Under the round aluminium hull of an underwater vehicle, a side plate shields the load on the starboard side, and its rear end needs a support from the hull. The hull's radius is 275 mm. Where the support stands, the plate's inner face is 146 mm from the centre plane, and it closes towards the stern at 12.5 degrees. Its upper edge ends 1 mm short of the hull. Two M8 screws come through it, 300 and 345 mm below the hull's axis. A knock of 1 kN can strike the plate's lower edge, 460 mm below the axis. Inboard, leave a clear radius of 140 mm round a line on the centre plane, 475 mm below the axis, for the load. It works in sea water. We fit 25 a year.

A short post of 6061-T6 flat bar, 20 × 35 mm, reaches from the hull to 362 mm below its axis, about 119 mm long at its middle. It can be sawn and tapped, and welds to the hull.

The 35 mm side stands square to the plate, because knocks come that way. At the hull, 1 kN acts on a lever of about 226 mm and gives 55 MPa, which the metal beside a weld still bears.

The bar is turned 12.5 degrees so that the plate lies flat on it. Its top must also follow the hull's slope, about 28 degrees there, so the upper cut is a compound mitre. The cut is flat; over this width the hull curves away by less than a millimetre, which the weld fills. The plate covers the face under it to within 1 mm of the hull, so a weld bead standing on that face would keep the plate from lying flat. The upper edge of that face therefore has a 45 degree bevel, 8 mm down the face; the weld fills it and is dressed flush. The M8 threads are 18 mm deep and blind. The inner lower edge stays outside the load's space.

The model, in CadQuery:

```python
"""Starboard stay. Its origin is the middle of its foot, 362 mm below the hull's axis; z points up, and y at the side plate, here called the skirt."""

import math
import cadquery as cq

HULL_R = 275
SKIRT_Y = 190
SKIRT_BEND_X = -50
SKIRT_T = 6
SKIRT_R = 1600
PLATE_T = 20
AFT_SCREW_ZS = (-300, -345)
STAY_ANGLE, STAY_W, STAY_BOTTOM = 12.5, 35, -362  # the stay meets the skirt so far round its bend
STAY_BEVEL = 8  # down the face under the skirt; its weld is dressed flush
PITCH = {3: 0.5, 4: 0.7, 5: 0.8, 6: 1, 8: 1.25, 10: 1.5, 12: 1.75, 16: 2, 20: 2.5, 22: 2.5}
DRILL_POINT = 0.3  # length of a 118 degree point, in diameters


def sin(degrees):
    return math.sin(math.radians(degrees))


def cos(degrees):
    return math.cos(math.radians(degrees))


def tapped(at, size, thread):
    """The cutter for a tapped hole that runs along -y from its mouth."""
    pitch = PITCH[size]
    d = round(size - pitch + 0.01, 1)
    depth = thread + 2 * pitch
    r, mouth = d / 2, size / 2
    points = [
        (0, 1),
        (0, -depth - DRILL_POINT * d),
        (r, -depth),
        (r, -thread),
        (mouth, -thread),
        (mouth, 1),
    ]
    return cq.Workplane("XY", origin=at).polyline(points).close().revolve(360, (0, 0, 0), (0, 1, 0))


def hull_z(y, r=HULL_R):
    return math.sqrt(r * r - y * y)


STARBOARD = -1


def on_skirt(angle, inset=0):
    """A point in plan on the port skirt, so far round its bend and inset from its outer face."""
    return SKIRT_BEND_X - (SKIRT_R - inset) * sin(angle), SKIRT_Y - SKIRT_R + (SKIRT_R - inset) * cos(angle)


def stay_top(side):
    """The plane, in the stay's own frame, that touches the hull above its middle."""
    y = side * on_skirt(STAY_ANGLE, SKIRT_T + STAY_W / 2 + 0.03)[1]
    lean = y / hull_z(y)
    return cq.Plane(
        origin=(0, 0, -hull_z(y) - STAY_BOTTOM),
        normal=(-lean * sin(STAY_ANGLE), -abs(lean) * cos(STAY_ANGLE), 1),
    )


def stay_bevel(side):
    """The plane, in the stay's own frame, that bevels the upper edge of the face under the skirt at 45 degrees."""
    top = stay_top(side)
    n = top.zDir
    edge_z = top.origin.z - n.y / n.z * STAY_W / 2
    return cq.Plane(
        origin=(0, STAY_W / 2, edge_z - STAY_BEVEL),
        normal=(n.x, math.hypot(n.x, n.z), n.z),
    )


side = STARBOARD

bar = cq.Workplane("XY").box(PLATE_T, STAY_W, -STAY_BOTTOM, centered=(True, True, False))
bar = bar.cut(cq.Workplane(stay_top(side)).rect(500, 500).extrude(500))
bar = bar.cut(cq.Workplane(stay_bevel(side)).rect(100, 100).extrude(100))
for z in AFT_SCREW_ZS:
    bar = bar.cut(tapped((0, STAY_W / 2, z - STAY_BOTTOM), 8, 18))

result = bar
```
